Six push buttons on a robot's base each release one joint's brake, and a knock from a tool or an elbow must never press one. The guard lies on an 80 by 140 mm panel and shares its four M5 screws, at ±30 and ±63 mm from the panel's centre. The buttons have rubber boots 15 mm across that stand 2.5 mm above the panel, at x = ±11 and y = 30, 10 and −10 mm. Four M3 studs stand 3 mm proud at ±24 and ±45 mm. A fingertip must still reach each button. Coolant splashes the area; 1,000 guards a year.

A flat plate thicker than the buttons are high keeps off broad, flat things: they land on the plate, and a fingertip goes into the hole. At 4 mm thick it leaves the boots 1.5 mm below its surface and covers the M3 studs by 1 mm.

The button holes are 16 mm, which gives each boot 0.5 mm all round. The rows are 20 mm apart, so 4 mm of steel remains between holes. The studs get 5 mm holes and the screws 5.5 mm. The outline repeats the panel's 80 by 140 mm, with 8 mm corners.

All of this is a flat contour, so it is laser-cut from S235 with no further machining, except that two holes are cut at 2.5 mm and tapped M3 for the hinge of a lid. Tumbling takes off the sharp edges that a finger would meet, and paint keeps off rust; the two threads are plugged while it goes on.

Open holes alone would miss the brief: a screwdriver, or any tool end narrower than 16 mm, also goes into a hole and can press a button, and that joint may drop. A round end can do so even if it is broader: a 20 mm ball dips 4 mm into a hole, and the boot lies only 1.5 mm down. So a spring-closed steel lid of 58 by 76 mm lies on the plate and covers all six holes with 10 mm to spare on each side. The hinge along its −x side is held by the two M3 threads, at x = −35 mm and y = −10 and 30 mm. M3 screws 4 mm long, through a hinge leaf of 1 mm, hold in 3 mm of thread and end 1 mm above the panel.

The lid is a piece of its own and is asked of the panel's designer: 2 mm thick, with its free edge turned up, so that a fingertip can lift it and reach the buttons. The guard must not go into use without it.

The part in CadQuery (millimetres):

```python
"""Button guard."""

import cadquery as cq

CLEAR = {3: 3.4, 4: 4.5, 5: 5.5, 6: 6.6, 8: 9, 10: 11, 12: 13.5, 16: 17.5}

PANEL = (80, 140)
GUARD_T = 4
PANEL_TAPS = [(x, y) for x in (-30, 30) for y in (-63, 63)]
BRAKE_HOLES = [(x, y) for x in (-24, 24) for y in (-45, 45)]
BUTTONS = [(x, y) for y in (30, 10, -10) for x in (-11, 11)]
GUARD_HOLE = 16
HINGE_TAPS = [(-35, y) for y in (-10, 30)]  # for the hinge of the lid that covers the button holes

# the plate keeps broad, flat things off the buttons, and its lid keeps off narrow and round ones
plate = (
    cq.Workplane("XY")
    .box(*PANEL, GUARD_T, centered=(True, True, False))
    .edges("|Z")
    .fillet(8)
    .faces(">Z")
    .workplane(origin=(0, 0, 0))
    .pushPoints(PANEL_TAPS)
    .hole(CLEAR[5])
    .pushPoints(BRAKE_HOLES)
    .hole(5)
    .pushPoints(BUTTONS)
    .hole(GUARD_HOLE)
    .pushPoints(HINGE_TAPS)
    .hole(3)
)

result = plate
```
